Please design the end fitting that joins a 1.2 mm stranded stainless cable to the lever of a small lock.

All positions are from the lever's cross pin, which is 2 mm in diameter. The fitting hangs on this pin in a fork 3.4 mm wide and must turn 45° as the lever swings, so that the cable is never bent at its end. On one side the fork's bridge comes within 2.2 mm of the line from pin to cable. At full pull the cable's guide is 12.8 mm from the pin, and some free cable must remain between.

The cable pulls straight away from the pin, with 12 N in normal use and 100 N at worst. It must be held permanently, within the fitting's own outline. The lock is greased but can get damp with sweat. The quantity is 300 a year.

The cable has to be fixed inside a very small block, and solder does that without adding width. Brass C260 takes solder well and runs quietly on a steel pin.

The blank is laser-cut from 3 mm sheet, which leaves 0.2 mm on each side in the fork. It is 3.8 mm wide and round about the pin, so it turns past the bridge with 0.3 mm to spare. It reaches 6.5 mm from the pin, which leaves 6.3 mm of free cable at full pull.

Two holes are drilled in a jig. The 2.1 mm one turns on the pin. The other enters the end, 1.25 mm wide and 4 mm deep, and stops 1.45 mm short of the pin hole. At 100 N the solder shears at 100 / (π × 1.25 × 4) = 6.4 MPa. The brass beside the pin, 5.1 mm² in all, sees 20 MPa.

The model, in CadQuery:

```python
"""Swivel."""

import cadquery as cq

PIN_HOLE = 2.1
SWIVEL_R, SWIVEL_L, SWIVEL_T, CABLE_SEAT = 1.9, 6.5, 3, 4
CABLE_HOLE = 1.25

swivel = (
    cq.Workplane("XY")
    .workplane(offset=-SWIVEL_T / 2)
    .moveTo(0, SWIVEL_R)
    .threePointArc((-SWIVEL_R, 0), (0, -SWIVEL_R))
    .lineTo(SWIVEL_L, -SWIVEL_R)
    .lineTo(SWIVEL_L, SWIVEL_R)
    .close()
    .extrude(SWIVEL_T)
    .edges("|Z and >X")
    .fillet(0.5)
    .faces(">Z")
    .workplane(origin=(0, 0, 0))
    .hole(PIN_HOLE)
    .faces(">X")
    .workplane(origin=(0, 0, 0))
    .hole(CABLE_HOLE, CABLE_SEAT)
)

result = swivel
```
